A linear drive moves a patient's thumb through a carriage. If the thumb is caught while bending, it must come free. This part sits between the drive's rod and the carriage.

Datum: the carriage's front axle; x away from the rear axle, y away from the thumb.

- Both axles are 3.96 mm thick; the rear one is at x = -14.9.
- They join two plates, 6.4 mm apart inside, that reach up to about y = 4.
- The rod's eye, 6 mm thick on a 4 mm pin, is at (-20.4, 19.2). The pin is retained over a width of 10.2 mm.
- The rod pushes or pulls with up to 43 N. From its eye it runs roughly along +x with the thumb straight, and tilts to 46° from x, toward +y, as the thumb bends fully. Pushing straightens the thumb and must never slip.
- Pulling must let go below 20 N at the thumb's cuff, allow the rod 65° of free swing about the front axle, and reset by itself.
- Needed: 240 a year, with the release the same in each.

Pushing and pulling load the lever in opposite senses about the front axle, and the shape uses that. A shelf lies on top of the rear axle and takes the push metal to metal, about 60 N with the thumb straight and 81 N with it fully bent, where the rod's arm about the front axle grows from 21 to 28 mm. Against the pull, only a bought M4 ball plunger catches under the same axle. Its spring sets the release, estimated at 9 to 14 N on the cuff and still to be tested. When the rod comes out again, the ball snaps back.

The plunger's thread runs right through the hub, so the plunger screws in from the far side and its depth can be set before the axle goes in.

Between the plates the lever is 6.2 mm wide, which leaves 1.1 mm beside the thread: the tightest section. Above y = 9.5 it widens to 10.2 mm, and from 13.8 mm it forks by 6.4 mm for the rod's eye. Steps from both sides and a fork from the end make it a milled piece of 6061-T6.

CAD program (CadQuery, mm):

```python
"""Thumb lever."""

import math
import cadquery as cq


def polar(radius, angle):
    return cq.Vector(radius * math.cos(math.radians(angle)), radius * math.sin(math.radians(angle)), 0)


def heading(v):
    return math.degrees(math.atan2(v.y, v.x))


def turned(v, angle):
    return polar(v.Length, heading(v) + angle)


def meet(a, ra, b, rb, side):
    """Where links of ra from a and rb from b meet, left (1) or right (-1) of the line from a to b."""
    d = (b - a).Length
    return a + polar(ra, heading(b - a) + side * math.degrees(math.acos((ra * ra + d * d - rb * rb) / (2 * ra * d))))


PLAY = 0.1  # between faces that slide
CORNER_R = 2  # inside corners of milled outlines
LUG_REACH = 5.5
EYE_D = 4
EYE_REACH = 7
CAP_T = 1.5
DIGIT_DRIVE = dict(housing=37, tube=31, stroke=30)


def neck(drive):
    return LUG_REACH + drive["housing"]


def closed(drive):
    return neck(drive) + drive["tube"] + CAP_T + EYE_REACH


PIN_D = 3.96
COLLAR_D = PIN_D
PLATE_T = 1.9
CHEEK_Z = 3.2
CHEEK_OUT = CHEEK_Z + PLATE_T
EAR_R = 4
THUMB = dict(tail=cq.Vector(103.5, 45.5, 0), eye=47, slot=27, spread=32)


def eye_at(guide, out):
    return meet(cq.Vector(0, 0, 0), guide["eye"], guide["tail"], closed(DIGIT_DRIVE) + out, 1)


def straight(guide):
    """The angle of the rod eye and the rear rollers when the digit is straight."""
    return heading(eye_at(guide, DIGIT_DRIVE["stroke"]))


def rollers(guide):
    return [polar(guide["slot"], straight(guide) - k * guide["spread"]) for k in (0, 1)]


PLUNGER_D = 4
BALL_D = 2.5
BALL_OUT = 0.8
BALL_GIVE = 0.45
BALL_SET = 0.05
RELEASE_HUB = 4.2
RELEASE_LUG = 3.4
RELEASE_FACE = 12.2
RELEASE_STEP = 9.5
RELEASE_FORK = 13.8


def release_points():
    """The rear axle, the rod's eye and the middle of the ball, on the thumb lever."""
    back, front = rollers(THUMB)
    tilt = heading(front - back)
    rear, eye = (turned(at - front, -tilt) for at in (back, eye_at(THUMB, DIGIT_DRIVE["stroke"])))
    reach = (COLLAR_D + BALL_D) / 2
    return rear, eye, meet(cq.Vector(0, 0, 0), rear.Length - reach + BALL_GIVE, rear, reach, 1)


def plunger_place():
    """The plunger's nose, z toward the ball."""
    ball = release_points()[2]
    nose = polar(ball.Length + BALL_D / 2 - BALL_OUT + BALL_SET, heading(ball))
    return cq.Plane(origin=nose.toTuple(), xDir=(0, 0, 1), normal=ball.normalized().toTuple())


rear, eye, ball = release_points()
lug = lambda along, across: turned(cq.Vector(along, across, 0), heading(ball))
shelf, up = COLLAR_D / 2, (eye - rear).normalized()
heel = rear + up * ((shelf + EAR_R) / up.y)
right = turned(up, -90)

# the lug, from the hub to its face and up to the shelf
foot = lug(math.sqrt(RELEASE_HUB**2 - RELEASE_LUG**2), RELEASE_LUG)
tip = lug(RELEASE_FACE, RELEASE_LUG)
face = lug(RELEASE_FACE, 0)
corner = face + lug(0, -1) * ((shelf - face.y) / lug(0, -1).y)

# the upper edge, from the side of the bar to the hub
start = rear + up * (RELEASE_FORK - 1)
end = polar(RELEASE_HUB - 0.5, 65)
slope = (end - start).normalized()
crook = start + slope * (EAR_R / slope.dot(right))
near = end - slope * end.dot(slope)
top = near - slope * math.sqrt(RELEASE_HUB**2 - near.dot(near))

ear_left, ear_top, ear_right = eye - right * EAR_R, eye + up * EAR_R, eye + right * EAR_R
heel_left = heel - right * EAR_R

lever = (
    cq.Workplane("XY")
    .workplane(offset=-CHEEK_OUT)
    .moveTo(foot.x, foot.y)
    .lineTo(tip.x, tip.y)
    .lineTo(corner.x, corner.y)
    .lineTo(heel.x, shelf)  # its shelf lies on the rear axle
    .tangentArcPoint((heel_left.x, heel_left.y), relative=False)
    .lineTo(ear_left.x, ear_left.y)
    .threePointArc((ear_top.x, ear_top.y), (ear_right.x, ear_right.y))
    .lineTo(crook.x, crook.y)
    .lineTo(top.x, top.y)
    .threePointArc((RELEASE_HUB, 0), (foot.x, foot.y))
    .close()
    .extrude(2 * CHEEK_OUT)
)
inside = [
    lever.edges("|Z").edges(cq.selectors.NearestToPointSelector(p.toTuple())).val()
    for p in (foot, corner, crook, top)
]
lever = lever.newObject(inside).fillet(CORNER_R)

lever = lever.cut(
    cq.Workplane("XY")
    .pushPoints([(0, 0), (eye.x, eye.y)])
    .circle(EYE_D / 2)
    .extrude(2 * CHEEK_OUT, both=True)
)

for z in (CHEEK_Z - PLAY, -CHEEK_OUT):  # thinner between the cheeks
    lever = lever.cut(
        cq.Workplane("XY")
        .box(4 * rear.Length, 2 * RELEASE_STEP, PLATE_T + PLAY, centered=(True, True, False))
        .translate((0, 0, z))
    )

# fork for the rod's eye
lever = lever.cut(
    cq.Workplane("XY")
    .box(4 * EAR_R, 4 * EAR_R, 2 * CHEEK_Z, centered=(True, False, True))
    .translate((eye.x, RELEASE_FORK, 0))
)

# tapped right through
lever = lever.cut(
    cq.Workplane(plunger_place()).circle(PLUNGER_D / 2).extrude(-2 * rear.Length)
)

result = lever
```
